A track's idler wheel turns on two 20 x 47 x 20.6 bearings, side by side, and needs a fixed axle that can be shifted to tension the track and then clamped. Taking the side wall's outer face as zero, the guard's inner face lies at 108 mm and the bearings' common middle at 54; an M10 screw reaches the axle at each end through an 11 mm slot, and a yoke with 28.5 mm eyes in 8 mm legs pushes it at 4.5 and 103.5 mm. A loose sleeve, 33.4 mm long, fills the space between bearings and guard. Outdoors in mud the chain pulls with up to 4.65 kN in each of its two runs, so 9.3 kN on the wheel; yearly need, 120.

Each yoke leg takes 4.65 kN. The bending moment at the bearings is 4,650 x 39.2 = 182 N m, and on a 20 mm journal that makes 182,000 / 785 = 232 MPa. The bearing bore fixes the diameter, so strength has to come from the steel: 42CrMo4, turned from bar and zinc plated.

A 28 mm collar, 33.4 mm long, fills the inboard yoke eye and sets the bearings in the middle. The rest is a plain 19.99 mm journal, so bearings and sleeve slide on from the outboard end.

The axle is 107.5 mm long. Collar, bearings and sleeve add up to 108, so the outer screw clamps the stack and not the axle's end. Both ends are tapped M10, 18 mm deep. Those holes lie outside the bearings, where the bending is low.

The part in CadQuery (millimetres):

```python
"""Idler axle."""

from math import radians, tan
import cadquery as cq

LEAD_IN = 0.8
PITCH = {3: 0.5, 4: 0.7, 5: 0.8, 6: 1, 8: 1.25, 10: 1.5, 12: 1.75}
BODY_W = 590
WALL_OUT = BODY_W / 2
TRACK_X = 349
GUARD_X = 2 * TRACK_X - WALL_OUT
WHEEL_BEARING = (20, 47, 20.6)  # 3204-2RS
COLLAR_D = 28
STUB_COLLAR = TRACK_X - WHEEL_BEARING[2] / 2 - WALL_OUT
IDLER_COLLAR = STUB_COLLAR - WHEEL_BEARING[2] / 2
AXLE_L, AXLE_THREAD = GUARD_X - WALL_OUT - 0.5, 18


def turned(corners):
    """A round piece, from the (diameter, z) corners of its half section."""
    return (
        cq.Workplane("XZ")
        .polyline([(d / 2, z) for d, z in corners])
        .close()
        .revolve(360, (0, 0, 0), (0, 1, 0))
    )


def tapped(d, z, depth, way):
    """The corners of a blind tapped hole that enters a turned end at z, from its point to its mouth."""
    core, floor = round(d - PITCH[d] + 0.001, 1), z + way * (depth + 3 * PITCH[d])
    return [(0, floor + way * core / 2 / tan(radians(70))), (core, floor), (core, z + way * depth), (d, z + way * depth), (d, z)]


def axle_journal(collar):
    """From the collar to the tapped outer end; the bearings slide on."""
    d = WHEEL_BEARING[0] - 0.01
    return [(COLLAR_D, 0), (COLLAR_D, collar), (d, collar), (d, AXLE_L), *tapped(10, AXLE_L, AXLE_THREAD, -1)[::-1]]


axle = (
    turned(tapped(10, 0, AXLE_THREAD, 1) + axle_journal(IDLER_COLLAR))
    .faces(">Z")
    .edges(cq.selectors.RadiusNthSelector(-1))
    .chamfer(LEAD_IN)
)

result = axle
```
